- It holds the thrust bearings of the ball screw that drives a router's gantry.
- Two angular-contact bearings, 12 x 28 x 8 mm, sit back to back with a 1.5 mm shim between their inner rings. A lock nut 8 mm long follows behind the second one.
- The housing mounts on the inner face of an end member, 18 mm thick and 60 mm high. The member may be pocketed 38 mm wide and 15 mm deep around the screw axis.
- A T-slot runs across that face at the height of the axis. It takes M5 nuts 12 mm long, which must stay clear of the pocket.
- At the end of its stroke the gantry's tie beam comes up to the housing's face, so nothing may stand out from it.
- Thrust: 960 N either way at a stall.
- Yearly need: 500.

Bearings, shim and lock nut take 17.5 + 8 = 25.5 mm along the screw. The pocket gives 15 mm, so an 11 mm flange supplies the rest and leaves 0.5 mm behind the nut.

The housing is milled from 6061. The spigot and both 28 mm seats are cut in one set-up, because they must share an axis. A rib 1.5 mm wide and 1.5 mm high stands between the seats and matches the shim. Each outer ring bears on it, and at a stall its root sees 960 / (π x 28 x 1.5) = 7 MPa in shear.

The 37.9 mm spigot enters the pocket with 0.1 mm of play. The flange is 68 x 40 mm, with its screws 28 mm to each side of the axis. That puts the slot nuts 3 mm outside the pocket. The M5 heads sit in recesses 8 mm deep, on 3 mm of metal, and stay 3 mm below the face that the tie beam reaches.

CAD program (build123d, mm):

```python
"""Y bearing housing."""

from build123d import *

UP = (Align.CENTER, Align.CENTER, Align.MIN)
DOWN = (Align.CENTER, Align.CENTER, Align.MAX)
SIDES = (-1, 1)
CLEAR = {3: 3.4, 4: 4.5, 5: 5.5, 6: 6.6}  # clearance holes
LEAD_IN = 0.4
UPRIGHT_PITCH = 28
BIG_BEARING = (12, 28, 8, 17)
RIB_W = 1.5
RIB_H = 1.5
HOUSING_PLAY = 0.1
POCKET_D = 38
HOUSING_EAR = UPRIGHT_PITCH
Y_FLANGE_T = 11
HOUSING_SEAT_T = 3
HEAD_ROOM = 10
BIG_HOUSING = (BIG_BEARING, POCKET_D, (68, 40, 10), HOUSING_EAR)  # bearing, pocket, flange, ear


def face_at(origin, normal, x_dir=None):
    """A place whose z points out of a face: for holes, and for what is put on the face."""
    return Plane(origin=origin, x_dir=x_dir, z_dir=normal).location


def lead_in(place, d):
    """The chamfer at a bore's mouth."""
    with BuildPart() as cone:
        with Locations(place):
            Cone(d / 2 - 0.1, d / 2 + LEAD_IN, LEAD_IN + 0.1, align=DOWN)
    return cone.part


def bearing_housing(bearing, pocket_d, flange, ear, flange_t, ear_hole):
    """z = 0 is the face that looks along the screw; the spigot points to +z."""
    bore, outside, width, inner = bearing
    mouths = [face_at((0, 0, 0), (0, 0, -1)), Location((0, 0, 2 * width + RIB_W))]
    with BuildPart() as housing:
        with BuildSketch():
            RectangleRounded(*flange)
        extrude(amount=flange_t)
        Cylinder((pocket_d - HOUSING_PLAY) / 2, 2 * width + RIB_W, align=UP)
        chamfer(housing.edges().group_by(Axis.Z)[-1], LEAD_IN)
        with Locations(*mouths):
            CounterBoreHole(outside / 2 - RIB_H, outside / 2, width)
        add([lead_in(place, outside) for place in mouths], mode=Mode.SUBTRACT)
        with GridLocations(2 * ear, 0, 2, 1):
            Hole(ear_hole / 2)
    return housing.part


with BuildPart() as housing:
    add(bearing_housing(*BIG_HOUSING, Y_FLANGE_T, CLEAR[5]))
    with Locations(*[face_at((s * HOUSING_EAR, 0, 0), (0, 0, -1)) for s in SIDES]):
        Hole(HEAD_ROOM / 2, Y_FLANGE_T - HOUSING_SEAT_T)

result = housing.part
```
